A brush roller, 86 mm in diameter and 400 mm long, throws litter rearward at 150 rpm, and this part must lead it from the carpet over the edge of a collecting tray. With the tray's front face and the floor as datum, the roller's axis lies 46 mm ahead and 43 mm up, and the tray's upright front wall reaches from 12 to 34 mm high. The tray is drawn out sideways with the part on it; at work the whole deck sinks 2 mm into the pile, and up to 4 mm more as the roller wears, with water, detergent and steam close by, and 200 are needed a year.

The deck sinks while the carpet stays, so whatever reaches the floor must bend aside. That calls for rubber, and EPDM stands hot water and detergent. The section is the same over the whole width and slides out with the tray, so I extrude it and cut it to the roller's 400 mm; a year's need is 80 m.

The upper face is curved round the roller and lies about 1 mm off its new tufts from the tip to the crest. At the crest the gap grows as they wear; a wider one from the start would let grit lie sooner, while contact would wear both.

The blade reaches 25 mm forward, and its tip lies 2.1 mm over the floor. It is about 2.3 mm thick there, so that it yields to the pile, and a little over 3 mm further up. A blade 4 mm longer would end 0.4 mm over the floor: with the deck 2 mm down, a firm pile would lift its tip by up to 1.6 mm, and 0.8 mm already brings it onto the new tufts. At 2.1 mm the pile does not lift the tip until the roller wears; after 4 mm of wear it lifts it by up to 3.9 mm, but by then the tufts have drawn back by 4 mm. The back has a flat strip, 14 mm high, bonded to the tray's wall and flush with its top, so litter meets no step.

The model, in FreeCAD:

```python
"""Litter ramp. A rubber blade 1 off the roller, whose tufts carry the litter up it and over the crest.

x runs along the roller from its middle, y forward, and z up from the floor; the tray's front face is at y = 18.
"""

import FreeCAD as App
import Part
from FreeCAD import Vector

ROLLER_L = 400
LITTER_Z = (12, 34)


def extrude_outline(points, x, length):
    """A prism toward +x from x, through corners (y, z) or (y, z, radius)."""
    corners = [Vector(x, p[0], p[1]) for p in points]
    face = Part.Face(Part.makePolygon(corners + corners[:1]))
    solid = face.extrude(Vector(length, 0, 0))
    for p in points:
        if len(p) > 2 and p[2]:
            middle = Vector(x + length / 2, p[0], p[1])
            edges = [e for e in solid.Edges if e.CenterOfMass.distanceToPoint(middle) < 1e-3]
            solid = solid.makeFillet(p[2], edges)
    return solid


# The tip is 2.1 up, so that the pile does not lift it onto new tufts when the deck is 2 down
RAMP_SECTION = [(18, LITTER_Z[1]), (21, LITTER_Z[1]), (25.2, 13.8, 42), (43.2, 4.2), (42.2, 2.1), (30.5, 7.8, 25), (22.8, 20), (18, 20)]

result = extrude_outline(RAMP_SECTION, -ROLLER_L / 2, ROLLER_L)
Part.show(result)
```
